A scissor lift has 30 pivots, and each link must turn freely although its screw is fully tightened. This part is the journal it turns on. One lift is built a year.

- Each link has a PTFE-lined bush, 8 mm in the bore, with 4.5 mm of bearing length.
- Link and bush flange together are 7 mm thick. The plate is used as rolled, and its thickness can be off by 0.3 mm.
- An M5 screw passes through the middle. Its flange, or its nut's, bears on one end of this part, and the other end stands on the neighbouring link or frame bar, which is the datum face.
- The worst pivot carries 1.4 kN across its axis.
- The links swing up to 96° against each other, slowly, indoors.

The screw must clamp the sleeve and never the link. So the sleeve is longer than the stack: 7.6 mm against 7, which leaves 0.3 mm a side. A plate 0.3 mm too thick still turns freely. The price is side float, which adds up over the stages.

The outside is 7.95 mm, for 0.05 mm of running clearance in the bush. The lining sees 1,400 / (8 × 4.5) = 39 MPa, against the 140 that such linings bear. C45 steel gives it a hard, smooth partner and takes the screw's clamping.

It is a plain ring turned from bar, drilled 5.1 mm for the screw, with 0.3 mm chamfers so that it enters the lining without cutting it.

The model, in CadQuery:

```python
"""Pivot sleeve."""

import cadquery as cq

FLANGE_T = 1
CHAMFER = 0.3
LINK_T = 6
CLAMP_HOLE_D = 5.1
LINK_PLAY = 0.3  # on each side of a lined link, whose faces are the plate's as rolled
LINK_GAP = FLANGE_T + LINK_PLAY
JOURNAL_D = 7.95
JOURNAL_L = LINK_GAP + LINK_T + LINK_PLAY


result = (
    cq.Workplane("XY")
    .circle(JOURNAL_D / 2)
    .circle(CLAMP_HOLE_D / 2)
    .extrude(JOURNAL_L)
    .faces("<Z or >Z")
    .edges()
    .chamfer(CHAMFER)
)
```
